- Keeps coolant out of the encoder room of a motor, between a cast cover and the casting below it.
- Both castings are a cross, 126 overall with lobes 79 wide, centred on the shaft.
- The cover seats metal to metal on a 1.3 mm lip round its edge and on four 6.6 mm wide feet at its screws, (±55.5, ±19). Inside these, 2 mm of height is left for the seal.
- The room's walls are 4 to 4.5 mm thick at the lobes. Between the lobes the room has a radius of 55 mm, less a 13 mm boss round each of the cover's screws. Four screw pockets beside the room are open to the outside and must stay outside the seal. They lie round screws at (-32, 55.5) and at each quarter turn from there, seen from the cover with x to the right and y up; their inner edges run 6 mm from the screw.
- Castings reach 112 °C; coolant and oil mist; jets to IP65.
- The cover comes off for service and is fitted from above with the seal in it.
- 20,000 a year.

Because lip and feet stop the cover, the seal only has to fill a known height. A soft sponge does that with little force on the four screws. I use closed-cell ECH sponge, which stands oil and this heat; an open-cell foam would soak coolant through.

It is 3 mm thick and is squeezed to 2, by a third. Sheet and casting tolerances move that between 25 and 40 %, which still seals. The outline follows the lip and feet with 0.15 mm of play, so it drops into its bed. At the lobes about 3 mm of width is left between lip and room. The band runs inside the four screw pockets, since water may stand in them.

The shape is flat, so a steel-rule die cuts it. Adhesive on the upper face, z = 3 in the program, keeps it in the cover when a fitter lifts that off. The pockets make the outline handed: with adhesive on the other face it would go in mirrored and leave the room open at two corners.

The part in build123d (millimetres):

```python
"""Cover gasket."""

from build123d import *

HALF, LOBE, NOTCH_R, LOBE_R = 63, 39.5, 10, 5
TIE_AT = (-32, 55.5)
TIE_POCKET_R = 6
REAR_ROOM_R = 55
REAR_WALL = 4.5
COVER_SCREWS = [(x, y) for x in (-55.5, 55.5) for y in (-19, 19)]
COVER_FOOT, COVER_BOSS, COVER_LIP = 6.6, 13, 1.3  # the cover seats on a lip and four feet, which frame the gasket
GASKET_T = 3
GASKET_PLAY = 0.15


def level(z):
    return Plane.XY.offset(z)


def discs(d, places=((0, 0),), z=0):
    with BuildSketch(level(z)) as spots:
        with Locations(*places):
            Circle(d / 2)
    return spots.sketch


def body_outline(z=0, inset=0):
    with BuildSketch(level(z)) as cross:
        Rectangle(2 * (HALF - inset), 2 * (LOBE - inset))
        Rectangle(2 * (LOBE - inset), 2 * (HALF - inset))
        fillet(cross.vertices().sort_by_distance((0, 0, 0))[:4], NOTCH_R + inset)
        fillet(cross.vertices().sort_by_distance((0, 0, 0))[-8:], LOBE_R - inset)
    return cross.sketch


def gasket_bed(z, play=0):
    """What lies inside the cover's lip and its four feet."""
    with BuildSketch(level(z)) as bed:
        add(body_outline(inset=COVER_LIP + play))
        with Locations(*[(HALF if x > 0 else -HALF, y) for x, y in COVER_SCREWS]):
            SlotCenterToCenter(2 * (HALF - COVER_SCREWS[-1][0]), COVER_FOOT + 2 * play, mode=Mode.SUBTRACT)
    return bed.sketch


def encoder_room(z, width=2 * HALF):
    """The hollow of rear shield and cover, which keeps clear of the tie and cover screws."""
    top, side, boss = HALF - REAR_WALL, LOBE - REAR_WALL, TIE_AT[0] + TIE_POCKET_R + 4
    with BuildSketch(level(z)) as room:
        Circle(REAR_ROOM_R)
        Rectangle(2 * top, 27)
        with PolarLocations(0, 2):
            Polygon((side, 0), (side, top - 5), (side - 5, top), (boss, top), (boss, 0), align=None)
        add(discs(COVER_BOSS, COVER_SCREWS), mode=Mode.SUBTRACT)
        Rectangle(width, 2 * HALF, mode=Mode.INTERSECT)
        fillet(room.vertices(), 2.5)
    return room.sketch


def tie_pockets(z):
    with BuildSketch(level(z)) as pockets:
        with PolarLocations(0, 4):
            with Locations((TIE_AT[0] + TIE_POCKET_R, TIE_AT[1] - TIE_POCKET_R)):
                RectangleRounded(24, 24, TIE_POCKET_R, align=(Align.MAX, Align.MIN))
    return pockets.sketch


with BuildPart() as gasket:
    with BuildSketch():
        add(gasket_bed(0, GASKET_PLAY))
        add(tie_pockets(0), mode=Mode.SUBTRACT)
        add(encoder_room(0), mode=Mode.SUBTRACT)
    extrude(amount=GASKET_T)

result = gasket.part
```
